The back of our combat robot carries its switches, so its armour plate is also the control panel. Datum: the floor below the middle of the panel.

Cover the frame from 30 to 200 mm high on a face 287.5 mm wide. M6 threads wait at ±123.7 mm sideways, at heights 71 and 157. Two battery switches hang on the panel's inner face, centred at ±85 mm and 78 mm high. Each has M5 threads 16 mm above and below its centre. Its 12 mm spindle reaches 2 mm out from that inner face and is turned with a long key; it must not stand proud, or a passing tooth could turn it. Beside each switch, at ±38 mm, go a lamp at height 78 and a fuse holder at height 110. Both have M12 necks and nuts behind. One panel a year.

Thickness comes from the switch spindle. It reaches 2 mm into the panel, so 3 mm of sheet leaves it 1 mm below the outer face, where a glancing blow slides past. The material is 6061-T6, laser-cut, so every opening comes out of one program and sits true to the others.

Each spindle gets a 16 mm hole. That is 2 mm of room all round, enough for a key brought in at arm's length. The switch hangs on two screws through 5.5 mm holes, 16 mm above and below. The lamps and fuse holders take 12.3 mm holes; at 32 mm between centres there is nearly 20 mm of metal between them.

The outline is 286.3 by 170 mm, 0.6 mm short of each corner, with four 6.6 mm holes for the frame's M6 screws. With those out and the leads undone, the panel comes away with all its switchgear attached.

CAD program (build123d, mm):

```python
"""Rear panel."""

import math
from build123d import *

BASE_AF = 700  # across the flats of the octagon
BASE_BOTTOM = 30
BASE_TOP = 200
ARMOUR_T = 3
COVER_T = 2
TUBE = 25
MITRE = 22.5
TAN_MITRE = math.tan(math.radians(MITRE))
RING_OUT = BASE_AF / 2 - ARMOUR_T
RAIL_TOP = BASE_BOTTOM + TUBE
COVER_Z = BASE_TOP - COVER_T
POST_H = COVER_Z - TUBE - RAIL_TOP
POST_Z = RAIL_TOP + POST_H / 2
ARMOUR_SCREW_INSET, ARMOUR_SCREW_PITCH = 20, 86
ARMOUR_SCREWS = [(i * (RING_OUT * TAN_MITRE - ARMOUR_SCREW_INSET), POST_Z + j * ARMOUR_SCREW_PITCH / 2) for i in (-1, 1) for j in (-1, 1)]
SWITCH_X = 85
SWITCH_Z = 78
SWITCH_SCREW = 16
LAMP_X = 38
HOLDER_Z = 110
CLEAR = {3: 3.4, 4: 4.5, 5: 5.5, 6: 6.6, 8: 9, 10: 11, 12: 13, 16: 17.5}
SIDES = (1, -1)


def armour_blank():
    """A panel's outline and screw holes; y is the height above the floor."""
    with BuildSketch() as sketch:
        with Locations((0, (BASE_BOTTOM + BASE_TOP) / 2)):
            Rectangle(2 * RING_OUT * TAN_MITRE - 1.2, BASE_TOP - BASE_BOTTOM)
        with Locations(*ARMOUR_SCREWS):
            Circle(CLEAR[6] / 2, mode=Mode.SUBTRACT)
    return sketch.sketch


with BuildPart() as part:
    with BuildSketch():
        add(armour_blank())
        with Locations(*[(s * LAMP_X, z) for s in SIDES for z in (SWITCH_Z, HOLDER_Z)]):
            Circle(6.15, mode=Mode.SUBTRACT)  # lamps and fuse holders
        with Locations((0, SWITCH_Z)):
            with GridLocations(2 * SWITCH_X, 0, 2, 1):
                Circle(8, mode=Mode.SUBTRACT)
                with GridLocations(0, 2 * SWITCH_SCREW, 1, 2):
                    Circle(CLEAR[5] / 2, mode=Mode.SUBTRACT)
    extrude(amount=ARMOUR_T)

result = part.part
```
